We need 1,500 seals a year for the thermal stack of a benchtop PCR instrument. Six Peltier modules, 35 x 35 x 4 mm, lie on a flat heat sink in three columns and two rows at 36 mm pitch. The seal surrounds all six and keeps spills and condensation off them. It must also stop them drifting outwards before they are clamped.

Measure from the centre of the modules and the sink's face. A plastic frame comes down with its flat foot 1.4 mm above the sink. The foot runs from 114.8 x 78.8 mm inside to 121 x 85 mm outside. Six gaps in it, 6 mm wide, let the leads out and are potted on to the seal. The frame's claws start 42.4 mm from the long centreline, 0.5 mm above the sink.

The seal should take little of the clamping force. The sink may reach 90 °C.

The seal has to fill a 1.4 mm gap softly, because any force it takes is lost to the modules. I use closed-cell silicone foam, which stands 90 °C and does not soak up liquid. It is flat, so it is die-cut from sheet.

The foam is 2 mm thick, so the frame's foot squeezes it by 0.6 mm, or 30%. Outside it measures 120 x 84 mm. That puts a band 2.6 mm wide under the foot and stays 0.4 mm clear of the claws.

The modules cover 107 x 71 mm. The opening is 107.2 x 71.2 mm, so an outer module can move outwards by only 0.1 mm. Its corners have a radius of 0.3 mm, small enough to clear the modules' square corners.

The ring is 6.4 mm wide and unbroken. At the six lead gaps, where no foot presses it, it forms the floor for the potting.

The part in OpenSCAD (millimetres):

```openscad
// Sink gasket. Closed-cell silicone foam, which also locates the modules.

$fn = 96;

PELTIER = 35;
ZONE_PITCH = 36;
MODULE_FIELD = [2 * ZONE_PITCH + PELTIER + 0.2, ZONE_PITCH + PELTIER + 0.2];
FOAM = [120, 84];
FOAM_T = 2;
FOAM_R = 5;
MODULE_FIELD_R = 0.3;

module rectangle_rounded(size, r) {
    offset(r = r)
        square([size.x - 2 * r, size.y - 2 * r], center = true);
}

module gasket(outside, outside_r, inside, inside_r, thickness) {
    linear_extrude(height = thickness)
        difference() {
            rectangle_rounded(outside, outside_r);
            rectangle_rounded(inside, inside_r);
        }
}

gasket(FOAM, FOAM_R, MODULE_FIELD, MODULE_FIELD_R, FOAM_T);
```
